In a vane motor with a chamber 24 mm across, 12.7 mm high and 1.5 mm in its corner radii, a fixed round post of 4.94 mm stands 8.5 mm from the axis, and this part must seal the gap between wall, post, hub and both end faces. The hub is 8 mm across, swings 60° and widens at both ends into rubber collars; up to 0.6 MPa acts from either side in turn, on air without oil at 0 to 60 °C. Air enters 25° to each side of the post and must stay free, drag must be low enough for the motor to start at 0.15 MPa, and 1,500 are needed a year.

Pressure from one side tries to turn a sleeve round its post. I limit that with shape: the back is 6.6 mm wide and follows the chamber wall, and a saddle 4.4 mm wide follows the hub with 0.2 mm of clearance. If the packing starts to turn, wall and hub catch it. At the wall it ends 3.3 mm from the middle, well short of the air holes at about 5 mm.

Only a narrow lip does the sealing. It is 0.8 mm wide and runs along the hub, over both ends and down the wall, squeezed 0.15 mm on the hub to keep drag low and 0.2 mm on the wall, where nothing moves. A ring bead on each end closes the way round the post. The bore is 4.9 mm, so it grips the post lightly.

It is compression-moulded in nitrile of 60 Shore A, which suits air, grease and the temperature.

CAD program (CadQuery, mm):

```python
"""Stopper packing. Parts the two air spaces. Its back lies on the wall and its saddle over the hub, so that it cannot turn on the stopper;
a lip runs along the hub, over each end, round the stopper and along the wall. Origin: the stopper's middle; +x outward."""

import cadquery as cq

CHAMBER_D, CHAMBER_H, CHAMBER_R = 24, 12.7, 1.5
HUB_D = 8
HUB_H = 11.7
VANE_H = 10
LIP_W = 0.8
LIP_R = 0.3
COLLAR_D = 8.8
CREST_AT = 6.8
STOPPER_AT = 8.5
PACKING_W, PACKING_ID = 6.6, 4.9                    # its whole width lies on the wall, which keeps it from turning
SADDLE_W, SADDLE_CLEAR = 4.4, 0.2                   # its saddle over the hub
HUB_SQUEEZE, WALL_SQUEEZE = 0.15, 0.2               # of its lips
BEAD_D, BEAD_W, BEAD_H = 5.8, 0.4, 0.4              # on its ends


def collar_radius(z):
    """On the cone that runs from the hub's end to the collar's crest."""
    return HUB_D / 2 + (COLLAR_D - HUB_D) / 2 * (z - HUB_H / 2) / (CREST_AT - HUB_H / 2)


def in_chamber(plan, inner, wall, proud):
    """A plan about the stopper, raised to the chamber's height and by proud more at each end.
    inner: its corners (r, z) along the hub's upper half; wall: how far it is pressed into the wall."""
    upper = [*inner, (CHAMBER_D / 2 + wall, CHAMBER_H / 2 + proud)]
    lower = [(r, -z) for r, z in reversed(upper)]
    section = cq.Sketch().polygon([*upper, *lower, upper[0]]).vertices(">X").fillet(CHAMBER_R + wall)
    room = (
        cq.Workplane("XZ", origin=(-STOPPER_AT, 0, 0))
        .placeSketch(section)
        .revolve(360, (0, 0, 0), (0, 1, 0))
    )
    return (
        cq.Workplane("XY", origin=(0, 0, -CHAMBER_H))
        .placeSketch(plan)
        .extrude(2 * CHAMBER_H)
        .intersect(room)
    )


end = CHAMBER_H / 2
block = (
    cq.Sketch()
    .circle(PACKING_W / 2)
    .push([(STOPPER_AT / 2, 0)])
    .rect(STOPPER_AT, PACKING_W)
    .reset()
    .push([(-STOPPER_AT / 2, 0)])
    .rect(STOPPER_AT, SADDLE_W)
    .reset()
    .circle(PACKING_ID / 2, mode="s")
    .clean()
)
lip = (
    cq.Sketch()
    .rect(2 * (STOPPER_AT - HUB_D / 2 + HUB_SQUEEZE), LIP_W)
    .vertices()
    .fillet(LIP_R)
    .reset()
    .circle((BEAD_D + BEAD_W) / 2)
    .circle((BEAD_D - BEAD_W) / 2, mode="s")
    .clean()
)
body = in_chamber(block, [(collar_radius(z) + SADDLE_CLEAR, z) for z in (HUB_H / 2, end)], 0, 0)
lips = in_chamber(lip, [(collar_radius(z) - HUB_SQUEEZE, z) for z in (VANE_H / 2, end + BEAD_H)], WALL_SQUEEZE, BEAD_H)

result = body.union(lips)
```
